Job: carry one driven wheel of an indoor serving robot, with its belt pulley and its parking brake. Distances run outward from the outer face of the inner bearing.

- Bearings 608 (bore 8, 7 wide) at −7 to 0 and at 76 to 83. Their inner rings are pressed on and must not creep.
- Belt pulley, bore 10, from 4.6 to 24.8; two M5 set screws at 8.4, a quarter turn apart. The belt pulls 80 N forward at 18.5.
- Wheel hub, bore 10, from 28.6 to 58.6; M5 set screw at 35.6. The wheel brings 60 N upward and 35 N forward at 56.6.
- Brake hub, bore 8, from −29.2 to −19.2, with a 2 mm key; 1 N m.

The drive torque reaches 2.2 N m. Pulley and hub must come off again for repair. Dry rooms, no maintenance of the surface. Twenty a year.

The bores give the steps: 10 mm in the middle, 8 mm at both ends. All of it is turned from 303 stainless, which cuts freely and needs no plating that would upset the bearing fits.

The 10 mm part is 76 mm long, so its shoulders set the bearings' distance. The journals are ground to between 8.000 and 8.007 mm for the press fit. The middle is 0.03 mm under size, and so is the brake's stub, so pulley, hub and brake slide on.

Three flats, 8 mm long and 4.2 mm from the axis, take the set screws: one at 35.6 for the hub and two at 8.4 for the pulley, a quarter turn apart, the second on the model's +Y side. A burr there stays below the full diameter and doesn't lock them on. If the pulley's second screw bore on the round, its burr would stand inside the pulley's bore, which has only 0.03 mm of play, and no file would reach it until the pulley is off: the pulley could lock on. The stub ends at −30, with a keyway 8 mm long and 1.2 mm deep.

Belt and wheel together bend it with 1.55 N m at most. Even on the section at the pulley's two flats, about 80 mm³, that is 19 MPa. The drive torque adds about 15 MPa of shear there, reckoned on the largest circle that this section holds, 9.05 mm across.

The model, in build123d:

```python
"""Axle."""

from build123d import *

UP = (Align.CENTER, Align.CENTER, Align.MIN)
DOWN = (Align.CENTER, Align.CENTER, Align.MAX)
WHEEL_X = 200
WHEEL_WEB = 6
BEARING_BORE = 8
BEARING_W = 7
WAVE_HIGH = 1.2
SEAT_DEPTH = BEARING_W + WAVE_HIGH / 2
SEAT_X = (144, 220)  # faces of the inner and the outer bearing block
AXLE_D, AXLE_FIT, JOURNAL_L, FLAT_DEPTH, FLAT_L = 10, 0.03, 7.5, 0.8, 8
AXLE_L = SEAT_X[1] - SEAT_X[0]  # between the shoulders
AXLE_X = SEAT_X[0] - SEAT_DEPTH + BEARING_W
HUB_L = 17
HUB_FLANGE_T = 8
HUB_SCREW_Z = 7
HUB_X = WHEEL_X - WHEEL_WEB / 2 - HUB_FLANGE_T - HUB_L
PULLEY_HUB = 7.5
PULLEY_X = 148
AXLE_FLATS = (PULLEY_X + PULLEY_HUB / 2 - AXLE_X, HUB_X + HUB_SCREW_Z - AXLE_X)
BRAKE_STUB = 30
KEY_W, KEY_L, KEY_DEEP, KEY_AT = 2, 8, 1.2, 24  # DIN 6885 A

with BuildPart() as axle:
    Cylinder((AXLE_D - AXLE_FIT) / 2, AXLE_L, align=UP)
    chamfer(axle.edges().filter_by(GeomType.CIRCLE), 0.3)
    with Locations((0, 0, -JOURNAL_L)):
        Cylinder(BEARING_BORE / 2, AXLE_L + 2 * JOURNAL_L, align=UP)  # journals for 608 bearings, k5
    Cylinder((BEARING_BORE - AXLE_FIT) / 2, BRAKE_STUB, align=DOWN)  # for the brake's hub
    ends = axle.edges().filter_by(GeomType.CIRCLE).sort_by(Axis.Z)
    chamfer([ends[0], ends[-1]], 0.5)
    with BuildSketch(Plane((BEARING_BORE / 2 - KEY_DEEP, 0, -KEY_AT), (0, 0, 1), (1, 0, 0))):
        SlotOverall(KEY_L, KEY_W)
    extrude(amount=KEY_W, mode=Mode.SUBTRACT)
    with Locations(*[(AXLE_D - FLAT_DEPTH, 0, z) for z in AXLE_FLATS], (0, AXLE_D - FLAT_DEPTH, AXLE_FLATS[0])):  # for the set screws of pulley and hub; the pulley has two
        Box(AXLE_D, AXLE_D, FLAT_L, mode=Mode.SUBTRACT)

result = axle.part
```
